A pushrod swings each of an aircraft's two ailerons by 20° either way through this lever, so 300 are needed a year. Seen from the side with the hinge line as datum, the rod's M3 ball screw sits 25 mm below, and the wooden aileron's underside lies 10 mm below; a glue slot 3.2 mm wide opens there, and its floor slopes from 13 mm aft and 7 mm up to 37.5 mm aft and 1 mm down, with rounded ends. The slot is cut square to this floor, so it leans forward on its way down and opens in the underside from 7.4 mm to 34.6 mm aft. The servo can push or pull with 80 N, the ball's centre lies 7.5 mm to one side of the slot's middle plane, and the part works outdoors.

The sideways offset of the ball decides the thickness. It bends and twists the arm with 80 N x 7.5 mm = 600 N mm. At the narrowest 9 mm of the arm, in 3 mm sheet, bending and twist together stay under 50 MPa. The alloy 5052-H32 yields near 190 MPa and resists weather, so it stays bare.

The outline is laser-cut flat, with no bends. Round the 3.1 mm hole there is a boss of 4.6 mm radius. From there the arm widens towards the aileron.

The tab is 22.8 mm long and stands on the slot's sloping floor, which sets its height and angle during gluing. It is shorter than the slot, so its square corners clear the rounded ends. The slot leaves 0.1 mm for glue on each face.

CAD program (build123d, mm):

```python
"""Aileron horn."""

import functools
import math
from build123d import *

SEAM = 0.15  # bond line between two skins
GLUE = 0.1  # bond line round a rib or frame
SLOT = 0.2  # play of a tenon in its slot
CHORD, TIP_CHORD = 410, 318
PANEL_L = 1067  # outer panel up to its tip
SKIN = 1.2  # thickness of the wing's skin
UPPER_ARCS = ((10, 52), (750, 1), (60, 12), (140, 11), (324, 14), (656, 10))  # from the leading edge; one more arc runs to the trailing edge
LOWER_ARCS = ((600, 4), (170, 7), (40, 6), (750, 1), (7, 72))  # from the flat underside forward
EDGE_THICK = 2.5
AILERON_X, AILERON_Y, AILERON_Z = (336, 1064), 340, 10  # ends on the panel; hinge line
TAIL_CHORD = 270
TAIL_THICK, TAIL_FLAT, TAIL_BLEND, TAIL_TAPER = 24, 160, 110, 11
TAIL_HINGE_Y = 200
HINGE_GAP = 3.5
BEVEL = 6
SURFACE_EDGE = 1.6
ARM = 25  # radius of servo arms, horns and levers
ARM_T = 3
HORN_SLOT, HORN_FLOOR = (9, 35), 3


def sin(degrees):
    return math.sin(math.radians(degrees))


def cos(degrees):
    return math.cos(math.radians(degrees))


def tan(degrees):
    return math.tan(math.radians(degrees))


def point(place, x=0, y=0, z=0):
    return (place * Pos(x, y, z)).position


def tangent_arcs(start, heading, turns):
    """Arcs that turn clockwise one after the other, each as (centre, radius, first heading, last heading)."""
    arcs, at = [], Vector(start)
    for radius, turn in turns:
        arcs.append((at - Vector(-sin(heading), cos(heading)) * radius, radius, heading, heading - turn))
        at, heading = on_arc(arcs[-1], 1), heading - turn
    return arcs


def on_arc(arc, share, inset=0):
    centre, radius, first, last = arc
    heading = first + (last - first) * share
    return centre + Vector(-sin(heading), cos(heading)) * (radius - inset)


NOSE = on_arc(tangent_arcs((0, 0), 180, LOWER_ARCS)[-1], 1)  # the leading edge, seen from where the underside turns flat


@functools.cache
def wing_arcs(chord, upper):
    """One side of the aerofoil; a smaller chord shrinks it towards the trailing edge."""
    if upper:
        arcs = tangent_arcs((0, NOSE.Y + SEAM), 90, UPPER_ARCS)
        rest = Vector(CHORD, EDGE_THICK) - on_arc(arcs[-1], 1)
        turn = 2 * (arcs[-1][3] - math.degrees(math.atan2(rest.Y, rest.X)))
        arcs += tangent_arcs(on_arc(arcs[-1], 1), arcs[-1][3], [(rest.length / 2 / sin(turn / 2), turn)])
    else:
        arcs = tangent_arcs((-NOSE.X, 0), 180, LOWER_ARCS)
    edge, share = Vector(CHORD, 0), chord / CHORD
    return [(edge + (centre - edge) * share, radius * share, first, last) for centre, radius, first, last in arcs]


def wing_z(chord, y, inset=SKIN + GLUE):
    """Height of the upper side at y, inset from the skin."""
    centre, radius, *_ = next(arc for arc in wing_arcs(chord, True) if on_arc(arc, 1, inset).X >= y)
    return centre.Y + math.sqrt((radius - inset) ** 2 - (y - centre.X) ** 2)


def panel_chord(x):
    return CHORD + (TIP_CHORD - CHORD) * x / PANEL_L


TAIL_END = TAIL_HINGE_Y - HINGE_GAP


def tail_half(y, inset=0):
    """Half the thickness of fin and tailplane on the taper ahead of the hinge."""
    r = TAIL_BLEND - inset
    return TAIL_THICK / 2 - inset - r * (1 - cos(TAIL_TAPER)) - (y - TAIL_FLAT - r * sin(TAIL_TAPER)) * tan(TAIL_TAPER)


def surface_section(aileron):
    if aileron:
        chord, low, high = CHORD - AILERON_Y, -AILERON_Z, wing_z(panel_chord(sum(AILERON_X) / 2), AILERON_Y + BEVEL, 0) - AILERON_Z
        return [(0, 0), (BEVEL, low), (chord, low), (chord, low + SURFACE_EDGE + 0.6), (BEVEL, high)]
    chord, high = TAIL_CHORD - TAIL_HINGE_Y, tail_half(TAIL_END) - 0.3
    return [(0, 0), (BEVEL, -high), (chord, -SURFACE_EDGE / 2), (chord, SURFACE_EDGE / 2), (BEVEL, high)]


def surface_back(aileron):
    """The frame on a surface's upper flank, with z into the wood; the horn's slot ends just short of it."""
    (y0, z0), (y1, z1) = surface_section(aileron)[:2:-1]
    slope = math.degrees(math.atan2(z1 - z0, y1 - y0))
    return Location((0, y0, z0), (slope, 0, 0)) * Rot(0, 180, 0)


def horn_slot_y(aileron):
    return sum(HORN_SLOT) / 2 - (1 if aileron else BEVEL)


def plate(sketch, thick):
    with BuildPart() as flat:
        extrude(Pos(0, 0, -thick / 2) * sketch, thick, dir=(0, 0, 1))
    return flat.part


aileron = True

half, depth = (HORN_SLOT[1] - HORN_SLOT[0] - ARM_T - SLOT) / 2, 19 if aileron else 12
tab = [point(surface_back(aileron), 0, horn_slot_y(aileron) + y, HORN_FLOOR + z) for y, z in ((half, depth - 6), (half, GLUE / 2), (-half, GLUE / 2), (-half, depth))]
with BuildSketch() as horn:
    Polygon((-2.6, 3.7 - ARM), (2.4, -3.8 - ARM), *((p.Y, p.Z) for p in tab), align=None)
    with Locations((0, -ARM)):
        Circle(4.6)
        Circle(3.1 / 2, mode=Mode.SUBTRACT)

result = plate(horn.sketch, ARM_T)
```
